In the wheel gearbox of a floor robot, this is the middle reduction: an acetal pinion (12 teeth, module 0.5, shift +0.3) drives it from 15.5 mm away at 4.17:1, and it drives an acetal output gear (48 teeth, module 0.6, shift -0.3) 18 mm away at 4:1. It turns on a fixed 2 mm steel pin, between thrust faces 8.85 mm apart; measured from the lower face, the driving pinion reaches up to 3.45 mm, and the output gear's teeth span 3.65 to 8.45 mm. The case leaves a round room of 26.8 mm. A jammed wheel loads it with 0.18 N m for a moment, in grease, and the yearly need is 200,000.

The ratios fix 50 teeth of module 0.5 on the wheel and 12 of module 0.6 on the pinion. Shifts of -0.3 and +0.3 keep the standard centres and save the small teeth from undercut.

Both mates are acetal, so this gear is of another plastic, unfilled PEEK: unlike plastics wear each other less. The jam puts 0.18/0.0036 = 50 N on the pinion, or 50/(4.8 × 0.6 × 0.3) = 58 MPa. PA6 would also be unlike acetal, and tough under shock, but damp it yields at about 45 MPa, and the jam would overload it by nearly 30%. A jam has to be cut off quickly, but that alone wouldn't save nylon teeth, which bend as soon as the load is there. PEEK yields at about 95 MPa, 1.6 times the load, and hardly takes up water. It needs a hot tool, at about 180 °C, cut for PEEK's shrinkage. It also costs many times as much as nylon, but the gear weighs only 1.7 g.

The wheel is 3 mm thick and ends 0.5 mm short of the output gear's teeth. The pinion is 5.5 mm long and covers their whole face. End play is 0.35 mm. The web is thinned to 1.6 mm, and all teeth are moulded in one half of the tool.

The model, in build123d:

```python
"""Second gear, of unfilled PEEK: a jammed wheel would bend teeth of damp nylon."""

import math
from build123d import *

DRAFT = 0.6
PRESSURE_ANGLE, ADDENDUM, THINNING = 20, 0.9, 0.1
SECOND_GEAR = ((0.5, 50, -0.3), (0.6, 12, 0.3))


def tan(angle):
    return math.tan(math.radians(angle))


def polar(r, angle, centre=(0, 0)):
    return centre[0] + r * math.cos(math.radians(angle)), centre[1] + r * math.sin(math.radians(angle))


def outline(points, r=0):
    """A closed sketch through points; an entry of four numbers is an arc through the first two to the last two."""
    edges, here = [], tuple(points[0])
    for step in [*points[1:], points[0]]:
        there = tuple(step[-2:])
        if math.dist(here, there) > 1e-6:
            edges.append(Edge.make_three_point_arc(here, step[:2], there) if len(step) == 4 else Edge.make_line(here, there))
        here = there
    face = Face(Wire(edges))
    face = face if face.normal_at().Z > 0 else Face(Wire(edges).mirror(Plane.XY))
    return face.fillet_2d(r, face.vertices()) if r else face


def prism(sketch, z0, z1, angle=0, plane=Plane.XY):
    """The sketch, true at z0, extruded to z1; it narrows on the way by the draft angle."""
    solid = Solid.extrude(Pos(0, 0, z0) * sketch, (0, 0, z1 - z0))
    if angle:
        sides = [face for face in solid.faces() if abs(face.normal_at().Z) < 0.01]
        solid = solid.draft(sides, Plane((0, 0, z0), z_dir=(0, 0, z1 - z0)), angle)
    return plane.location * solid


def pin(x, y, d, z0, z1, angle=DRAFT, plane=Plane.XY):
    """A round pin or hole, d across at z0, that narrows toward z1."""
    base, length = Plane((x, y, z0), x_dir=(1, 0, 0), z_dir=(0, 0, z1 - z0)), abs(z1 - z0)
    return plane.location * (Solid.make_cone(d / 2, d / 2 - length * tan(angle), length, base) if angle else Solid.make_cylinder(d / 2, length, base))


def holes(points, d, z0, z1, plane=Plane.XY):
    return [pin(x, y, d, z0, z1, 0, plane) for x, y in points]


def turned(profile, a0=0, a1=360, at=(0, 0)):
    """A profile of (radius, z), revolved about an upright axis."""
    return Pos(*at) * Rot(0, 0, a0) * Solid.revolve(Plane.XZ.location * outline(profile), a1 - a0, Axis.Z)


def solids_of(shapes):
    return [solid for shape in shapes for item in (shape if isinstance(shape, list) else [shape]) for solid in item.solids()]


def cut(*shapes):
    add(solids_of(shapes), mode=Mode.SUBTRACT)


def tooth_sketch(module, count, shift):
    """Involute teeth, one centred on x."""
    pitch, alpha = module * count / 2, math.radians(PRESSURE_ANGLE)
    base, tip, root = pitch * math.cos(alpha), pitch + module * (ADDENDUM + shift), pitch - module * (1.25 - shift)
    foot = max(base, root)

    def half(r):
        roll = math.acos(base / r)
        return math.degrees((math.pi / 2 + 2 * shift * math.tan(alpha) - THINNING) / count + math.tan(alpha) - alpha - math.tan(roll) + roll)

    points, mid = [], (foot + tip) / 2
    for k in range(count):
        a = 360 * k / count
        points += [polar(root, a - half(foot)), polar(foot, a - half(foot)), (*polar(mid, a - half(mid)), *polar(tip, a - half(tip))),
                   polar(tip, a + half(tip)), (*polar(mid, a + half(mid)), *polar(foot, a + half(foot))), polar(root, a + half(foot))]
    return outline(points)


gears = SECOND_GEAR
wheel_w = 3
pinion_w = 5.5
pin_d = 2

with BuildPart() as gear:
    add(prism(tooth_sketch(*gears[0]), 0, wheel_w))
    add(prism(tooth_sketch(*gears[1]), wheel_w, wheel_w + pinion_w))
    small, large = (module * count / 2 for module, count, _ in gears[::-1])
    cut(turned([(small + 1.4, wheel_w), (small + 1.6, 1.6), (large - 2.8, 1.6), (large - 2.6, wheel_w)]), holes([(0, 0)], pin_d + 0.12, 0, wheel_w + pinion_w))

result = gear.part
```
